A reel trolley's cage needs bars across its top at the front, middle and rear. One piece should serve all three places.
- It fits between two top rails whose inner faces are 280 mm apart and which are 20 mm high.
- Middle place: an M5 screw comes through each rail, on the bar's axis.
- Front and rear: a corner bracket under each end ties the bar to a post, with an M5 screw 12 mm from the bar's end.
- Rear: two handle uprights bolt to the front face with M5, 120 mm either side of the middle. A cover angle bolts to the back face, 95 mm either side.
- The rest of the cage uses drop-in M5 nuts for a 6 mm groove with 2 mm lips.
- Load: each upright pulls forward with 385 N.
- Outdoors, hosed down. 90 a year.

Three places want fastenings on different faces, so a plain bar would need a different drilling for each. Grooved 20 mm profile in 6063 takes the cage's drop-in nuts anywhere along all four sides, and one bar then does for all.

It is sawn to 280 mm. Both ends of the 4.2 mm core hole are tapped M5, 15 mm deep, for the screws at the middle place. At front and rear those threads stay empty, which costs less than keeping a second part.

The uprights pull only 20 mm from the bar's ends, so the moment is 385 N × 20 mm = 7.7 N m. The grooved section has a modulus of about 750 mm³, which gives some 10 MPa. The pull acts across the grooves, so the nuts are held by the lips and not by friction alone.

The model, in CadQuery:

```python
"""Cross rail."""

import cadquery as cq

BAR, SLOT_W, SLOT_LIP, SLOT_ROOM, SLOT_DEEP, CORE_HOLE = 20, 6, 2, 12, 6, 4.2
CAGE_W = 320
CROSS_L = CAGE_W - 2 * BAR
THREAD_D, THREAD_DEPTH = 5, 15


def profile_outline():
    """Corners of the grooved section."""
    h, a, b = BAR / 2, SLOT_W / 2, SLOT_ROOM / 2
    half = [(a, 0), (a, SLOT_LIP), (b, SLOT_LIP), (b, SLOT_DEEP - a), (a, SLOT_DEEP)]
    groove = [(-u, v) for u, v in half] + half[::-1]
    corner = 0.8
    side = [(corner - h, -h), *((u, v - h) for u, v in groove), (h - corner, -h)]
    end = [(h, corner - h), *((h - v, u) for u, v in groove), (h, h - corner)]
    return side + end + [(-u, -v) for u, v in side + end]


def make_cross_rail():
    bar = (
        cq.Workplane("XY")
        .polyline(profile_outline())
        .close()
        .extrude(CROSS_L)
        .faces(">Z")
        .workplane(origin=(0, 0, CROSS_L))
        .hole(CORE_HOLE)
    )
    # tapped core at both ends
    for end in ("<Z", ">Z"):
        bar = bar.faces(end).workplane(origin=(0, 0, 0)).hole(THREAD_D, THREAD_DEPTH)
    return bar


result = make_cross_rail()
```
